- Forms the chamber of a small diaphragm air pump, and one of its two valve seats. Air at about 30 kPa above or below atmosphere.
- Heights are from the pump's deck, on which it lies; the centre is the pump's axis.
- Diaphragm on the deck: a rubber bead 15 to 18.4 mm across and 1.5 mm high, to be squeezed by 0.25 mm. Its 9 mm clamp plate reaches 3.1 mm at the top of the stroke. Air left above it costs suction.
- Flat pump cover at 6.5 mm. Four 2.2 mm screws pass from it into the deck, on a 16.6 mm square.
- Rubber valve sheet under the cover, 18.7 mm across, with 1 mm lands to be squeezed by 0.2 mm. A tab 2.4 mm wide, reaching 10.7 mm from the centre, sets its angle.
- The sheet's flaps, 3.4 mm wide, sit 4 mm either side of the centre, hinged 3 mm back from there, away from the tab, with a 1 mm gap round each in the sheet. Seen from above with the tab pointing away from you, the inlet flap is on the right. The inlet flap opens downward and needs 1 mm; the outlet flap seals on this part.
- 20,000 a year.

Two rubber parts seal on this plate, one on each side, so flatness matters most. ABS shrinks little and evenly in the mould, and keeps such faces flat.

Underneath, a recess 19.1 mm across and 1.25 mm deep squeezes the 1.5 mm bead by the 0.25 mm asked. Inside it the chamber narrows from 15 to 13 mm and ends at a roof 3.7 mm up. That clears the clamp plate by 0.6 mm, and more room would only leave air that weakens the suction.

On top, a seat 0.8 mm deep squeezes the sheet's 1 mm lands, and a slot 2.8 mm wide takes its tab, so the flaps stay over their holes. Under the inlet flap a pocket goes 1 mm deeper and lets it open. The outlet flap lies on the seat's floor, over a 2 mm hole that it overlaps by 0.7 mm all round.

Four ears carry the screw holes outside both seals, 2.4 mm across at the deck.

The model, in build123d:

```python
"""Chamber plate."""

import math
from build123d import *

DRAFT = 0.6
SLOPE = math.tan(math.radians(DRAFT))
CLEAR = 2.4
SQUEEZE = 0.25
HEAD_W = 22
HEAD_SCREWS = 16.6
PISTON_D = 9
WORKING_D = 15
SEAL_D = 18.4
BEAD_H = 1.5
PLATE_T = 6.5
ROOF = 3.7
SHEET_SEAT = 0.8
TAB_W = 2.4
FLAP_X = 4
FLAP_D = 3.4
FLAP_L = 3
FLAP_GAP = 1
FLAP_LIFT = 1
SEAT_D = 2


def turned(*profile):
    """A profile of (radius, z), revolved about z."""
    with BuildPart() as solid:
        with BuildSketch(Plane.XZ):
            Polygon(*profile, align=None)
        revolve()
    return solid.part


def post(d, top, length):
    """A round boss or core pin, d across at z = top, with draft to its root."""
    return turned((0, top), (d / 2, top), (d / 2 + abs(length) * SLOPE, top - length), (0, top - length))


def head_screws():
    return GridLocations(HEAD_SCREWS, HEAD_SCREWS, 2, 2)


def head_plate(thick):
    """A round plate with four screw ears."""
    with BuildPart() as plate:
        add(post(HEAD_W - 0.2, thick, thick))
        with head_screws():
            add(post(HEAD_W - HEAD_SCREWS - 0.2, thick, thick))
            add(post(CLEAR, 0, -thick), mode=Mode.SUBTRACT)
    return plate.part


def flap(grow):
    """A valve flap's outline about its seat, hinged toward -y."""
    with BuildSketch() as outline:
        Circle(FLAP_D / 2 + grow)
        Rectangle(FLAP_D + 2 * grow, FLAP_L, align=(Align.CENTER, Align.MAX))
    return outline.sketch


seat, bead = SEAL_D / 2 + 0.35, BEAD_H - SQUEEZE
with BuildPart() as plate:
    add(head_plate(PLATE_T))
    add(turned((0, 0), (seat, 0), (seat, bead), (WORKING_D / 2, bead), (PISTON_D / 2 + 2, ROOF), (0, ROOF)), mode=Mode.SUBTRACT)
    with Locations((0, 0, PLATE_T)):
        Hole(seat, SHEET_SEAT)
        Box(TAB_W + 0.4, HEAD_W, SHEET_SEAT, align=(Align.CENTER, Align.MIN, Align.MAX), mode=Mode.SUBTRACT)
    extrude(Pos(FLAP_X, 0, PLATE_T) * flap(FLAP_GAP), -SHEET_SEAT - FLAP_LIFT, mode=Mode.SUBTRACT)  # the inlet flap opens downward
    with GridLocations(2 * FLAP_X, 0, 2, 1):
        Hole(SEAT_D / 2)

result = plate.part
```
